Datum: joint with the motor housing, z = 0, on the motor axis, z towards the fan.

- Closes the rear of a small fan-cooled motor and holds the rotor's rear bearing in line with the stator.
- Housing: register 83.4 JS7, 7 deep; the stator's steel ends at z = -7.
- Bearing 32 × 10 from z = 4, free to slide, with a wave washer in a 2 mm gap and a 0.5 shim behind it. The 12 mm shaft passes on through.
- Coil ends reach z = 8.3, from radius 25.6 out to radius 34.2.
- Four M3 ties at radius 39.7, at 45°; their washers bear at z = 14.
- Fan Ø78 starts at z = 21.
- Cowl: held by three radial M4 × 6 screws at z = 4, on top and at both sides; its inside is 44.2 mm from the axis.
- Loads: about 70 N across the bearing, 110 N from the washer.
- Fingers must not reach the windings. 30,000 a year.

This part sets the air gap at the rear, so its spigot and bearing seat must share one axis. I die-cast it in A380 and turn both in one chucking, from the stator side.

The spigot is 83.37 mm, a close slide in the register, and 6.3 mm long, so it stops 0.7 mm short of the stator and the joint face closes first.

The bearing seat is 32.01 mm and runs from z = 4 to 16.5: bearing, washer gap and shim. It stands in a hub that ends at z = 19.5, which leaves the fan 1.5 mm. Only a 14 mm hole is open round the shaft.

Outside the hub the floor is 3 mm thick with its inner face at z = 11, clear of the coil ends. The rim is almost 7 mm thick, enough thread for the cowl's M4 screws. Cored channels let the tie screws pass, and their heads pull on the floor at z = 14.

The model, in CadQuery:

```python
"""End shield."""

from math import copysign, cos, radians, sin, tan
import cadquery as cq

CLEAR = {3: 3.4, 4: 4.5, 6: 6.6}
STOCK, WALL, BLEND, EDGE = 0.5, 3, 0.8, 0.5  # on castings: machining stock, wall, fillet; chamfer of turned ends
DRAFT = 2
PLAY = 0.03
LEAD_IN, SPIGOT_EDGE = 30, 0.3  # angle at the mouths of seats; chamfer of spigots
B6201_OUTSIDE, B6201_WIDTH = 32, 10
H7 = 0.01
SHIM_T = 0.5


def polar(r, angle):
    return r * cos(radians(angle)), r * sin(radians(angle))


HOUSING_L = 105
REGISTER_D = 83.4
TIE_R = 39.7
TIE_BOSS = 6
TIES = [polar(TIE_R, 45 + 90 * k) for k in range(4)]
STACK_Z = 28
STACK_L = 70
SHIELD_D, SHIELD_L, SHIELD_ROOM, SHIELD_HOLE, TIE_CORE_D = 87.9, 14, 75, 14, 4.4
SHIELD_SPIGOT = HOUSING_L - STACK_Z - STACK_L - 0.7  # it ends just short of the stator
REAR_BEARING_Z, WAVE_GAP = 4, 2
SHIELD_FLOOR = REAR_BEARING_Z + B6201_WIDTH + WAVE_GAP + SHIM_T
SHIELD_SEAT = [(B6201_OUTSIDE + H7, SHIELD_FLOOR)]
SHIELD_HUB_Z = SHIELD_FLOOR + WALL
COWL_SCREW_Z = 4
COWL_SCREWS = 3


def turned(*points):
    """The solid of an outline of (radius, z) points."""
    return cq.Workplane("XZ").polyline(points).close().revolve(360, (0, 0), (0, 1))


def stepped(start, steps, stock=0, draft=0):
    """A stepped shaft or bore; with stock and draft, the core that casts that bore."""
    lift = stock if start > steps[0][1] else -stock
    points = [(0, start + lift)]
    for d, end in steps:
        r = d / 2 - stock
        points += [(r, start + lift), (r - abs(end - start) * tan(radians(draft)), end + lift)]
        start = end
    return turned(*points, (0, start + lift))


def seat_line(start, steps, lead=EDGE):
    """The (radius, z) points of a stepped bore that has a lead-in at each mouth."""
    points = []
    for d, end in steps:
        points += [(round(d / 2 + lead, 3), start), (d / 2, start + copysign(lead / tan(radians(LEAD_IN)), end - start)), (d / 2, end)]
        start = end
    return list(dict.fromkeys(points))


def bored(start, steps, lead=EDGE):
    return turned((0, start), *seat_line(start, steps, lead), (0, steps[-1][1]))


def shield_casting():
    hub_d = B6201_OUTSIDE + 2 * WALL
    ceiling = SHIELD_L - WALL
    blended = (ceiling, SHIELD_L, SHIELD_HUB_Z)
    body = (
        stepped(-STOCK, [(SHIELD_D + 3 * STOCK, SHIELD_L)], draft=DRAFT)
        .union(stepped(-STOCK, [(REGISTER_D + 3 * STOCK, -SHIELD_SPIGOT - STOCK)], draft=DRAFT))
        .union(stepped(-STOCK, [(hub_d + 3 * STOCK, SHIELD_HUB_Z)], draft=DRAFT))
        .cut(stepped(-SHIELD_SPIGOT - STOCK, [(SHIELD_ROOM, ceiling)], draft=DRAFT))
        .union(stepped(ceiling, [(hub_d, REAR_BEARING_Z)], draft=DRAFT))
    )
    body = (
        body.edges("%CIRCLE")
        .filter(lambda e: e.radius() < SHIELD_ROOM / 2 and any(abs(e.Center().z - z) < 0.01 for z in blended))
        .fillet(BLEND)
    )
    body = body.cut(
        stepped(REAR_BEARING_Z, [*SHIELD_SEAT, (SHIELD_HOLE + 2 * STOCK, SHIELD_HUB_Z + 1)], STOCK, DRAFT)
    )
    # gaps and channels for the tie screws
    gaps = (
        cq.Workplane("XY", origin=(0, 0, -SHIELD_SPIGOT - STOCK))
        .polarArray(TIE_R, 45, 360, 4)
        .rect(2 * TIE_BOSS, TIE_BOSS)
        .extrude(SHIELD_SPIGOT, taper=DRAFT)
    )
    channels = (
        cq.Workplane("XY", origin=(0, 0, -STOCK))
        .polarArray(TIE_R - TIE_BOSS / 2, 45, 360, 4)
        .slot2D(TIE_BOSS + TIE_CORE_D, TIE_CORE_D)
        .extrude(SHIELD_L - WALL + 2 * STOCK, taper=DRAFT)
    )
    return body.cut(gaps).cut(channels)


envelope = (
    stepped(-SHIELD_SPIGOT, [(REGISTER_D - PLAY, 0), (SHIELD_D, SHIELD_HUB_Z)])
    .edges("<Z")
    .chamfer(SPIGOT_EDGE)
)
tie_holes = (
    cq.Workplane("XY", origin=(0, 0, -SHIELD_SPIGOT))
    .pushPoints(TIES)
    .circle(CLEAR[3] / 2)
    .extrude(SHIELD_SPIGOT + SHIELD_HUB_Z)
)
cowl_hole = (
    cq.Workplane("YZ", origin=(SHIELD_D / 2 - SHIELD_L, 0, COWL_SCREW_Z))
    .circle(4 / 2)
    .extrude(SHIELD_L + 1)
)

shield = (
    shield_casting()
    .intersect(envelope)
    .cut(bored(REAR_BEARING_Z, SHIELD_SEAT))
    .cut(tie_holes)
)
for k in range(COWL_SCREWS):
    shield = shield.cut(cowl_hole.rotate((0, 0, 0), (0, 0, 1), 90 * k))

result = shield
```
